A robot's gripper is built between two side plates, 74 mm apart. This piece joins the plates and hangs the whole gripper on the robot's tool mount.

Datum: the mount's face, midway between its two M4 screws. Depth runs away from the mount.

- The M4 screws stand 36 apart, along the line from plate to plate, and reach 8 deep.
- Each plate has two 3.4 mm holes, 4 and 15 deep, and a 3 mm dowel hole at 9.5. All lie 1 mm outward of the screws' line.
- From 14 deep on, the round robot flange comes within 4.5 of that line on the inner side. A moving jaw comes within 7.5 on the outer side.
- A 4 mm motor lead, with a plug too big to thread through, passes at the middle.
- A 4 kg part in the fingers, 130 from the mount, tips it by 5 N m about its length.

Need: 60 a year.

Hole patterns on three sides and a straight outline make this a milled piece of 6061 flat bar.

It is 74 mm long, 10 wide and 18 deep. The width runs from 4 mm inside the screws' line to 6 outside, which clears flange and jaw. The depth takes both plate screws and the dowel between them, so each plate is held square.

The M4 threads are 9.5 deep. When the part tips the gripper, the bar pries over its nearer edge, 4 mm from the screws: 5 / (2 × 0.004) = 625 N on each, which an M4 holds easily. The ends have M3 threads 7.5 deep.

A 7 mm slot, open to the inner side, lets the lead be laid in sideways, plug and all. It leaves 3 mm of metal behind it.

The part in CadQuery (millimetres):

```python
"""Gripper foot. The brief's datum lies at (0, 50, 168): x runs from plate to plate, y outward, and depth toward -z."""

import cadquery as cq

PITCH = {2: 0.4, 3: 0.5, 4: 0.7, 5: 0.8, 6: 1, 8: 1.25}
TAP_DRILL = {2: 1.6, 3: 2.5, 4: 3.3, 5: 4.2, 6: 5, 8: 6.8}
MOUNT_ARM_END = 56
MOUNT_ARM_Z = 168
LEAD_SLOT = 7
FOOT_SLOT_Y = 49.5
HAND_W = 82
HAND_PLATE = 4
HAND_SCREWS = 36
HAND_SCREW_Y = 50
HAND_SPAN = HAND_W / 2 - HAND_PLATE  # from the middle to each plate
FOOT_Y, FOOT_Z, FOOT_ENDS = (46, MOUNT_ARM_END), (150, MOUNT_ARM_Z), (153, 158.5, 164)  # in each end a screw, the dowel and a screw
HAND_DOWEL = 3
END_DOWEL = 4.5
END_THREAD = 7.5
BAR_THREAD = 9.5


def drill_depth(size, depth):
    return depth + 2 * PITCH[size]


def tapped(points, size, depth):
    """Blind tapped holes, down from the workplane: the thread at its major diameter and the drill's run-on."""
    return points.cboreHole(TAP_DRILL[size], size, depth, drill_depth(size, depth))


def on_side(side, y, z, x=HAND_W / 2):
    """A workplane on the gripper's side at +x or -x, with its z pointing outward and its y up."""
    return cq.Workplane(cq.Plane(origin=(side * x, y, z), xDir=(0, side, 0), normal=(side, 0, 0)))


foot_mid = sum(FOOT_Y) / 2
height = FOOT_Z[1] - FOOT_Z[0]

# Round at FOOT_SLOT_Y, and open toward -y
lead_slot = (
    cq.Workplane("XY", origin=(0, FOOT_SLOT_Y - LEAD_SLOT, FOOT_Z[0]))
    .slot2D(3 * LEAD_SLOT, LEAD_SLOT, 90)
    .extrude(height)
)

piece = (
    cq.Workplane("XY", origin=(0, foot_mid, FOOT_Z[0]))
    .rect(2 * HAND_SPAN, FOOT_Y[1] - FOOT_Y[0])
    .extrude(height)
    .cut(lead_slot)
)

# The two M4 threads in the face that meets the mount
top = cq.Workplane("XY", origin=(0, HAND_SCREW_Y, FOOT_Z[1]))
piece = tapped(
    piece.copyWorkplane(top).pushPoints([(side * HAND_SCREWS / 2, 0) for side in (-1, 1)]),
    4,
    BAR_THREAD,
)

# The holes in each end
for side in (1, -1):
    end = on_side(side, foot_mid, 0, HAND_SPAN)
    piece = tapped(piece.copyWorkplane(end).pushPoints([(0, z) for z in FOOT_ENDS[::2]]), 3, END_THREAD)
    piece = piece.copyWorkplane(end).pushPoints([(0, FOOT_ENDS[1])]).hole(HAND_DOWEL - 0.02, END_DOWEL + 0.3)

result = piece
```
